People who walk up to this switchgear cabinet from any side must see that there is dangerous voltage inside. Each cabinet carries four of these signs: one on the door, one on the back wall and one on each side wall. At 100 cabinets a year, that makes 400.

The signs sit on flat, powder-coated sheet steel. Their lower edges are level, at these heights above the floor: 783 on the door, 1,065 on the back and 1,171 on the sides. The paint is light grey, and the sign has to stand out from it. No other part touches the sign.

It carries no load, but cleaners wipe over it and sleeves brush past. It must not come off or leave an edge that catches. The room is indoors, up to 40 °C.

A yellow triangle is the usual form of a warning sign, so people know it before they are close enough to read anything. Yellow also stands out from light grey paint. The black border and lightning flash that stand for voltage have to be printed on the film before it is cut.

I cut it from self-adhesive PET film, 0.3 mm thick. The panels are flat and painted, so the film needs no holes or screws, which would otherwise pierce a sealed wall. So thin a film leaves little edge for a cloth or sleeve to catch.

The triangle is equilateral with sides of 102 mm. A sharp 60° tip is the first place to lift when it is wiped, so all three corners are rounded to 1.5 mm. That leaves a sign about 100 mm wide and 87 mm high. Its straight base makes it easy to set level. One shape serves all four places.

CAD program (CadQuery, mm):

```python
"""Warning label."""

from math import radians, sin
import cadquery as cq

LABEL = 102
LABEL_T = 0.3

width = LABEL

result = (
    cq.Workplane("XY")
    .polyline([(-width / 2, 0), (width / 2, 0), (0, width * sin(radians(60)))])
    .close()
    .extrude(LABEL_T)
    .edges("|Z")
    .fillet(1.5)
)
```
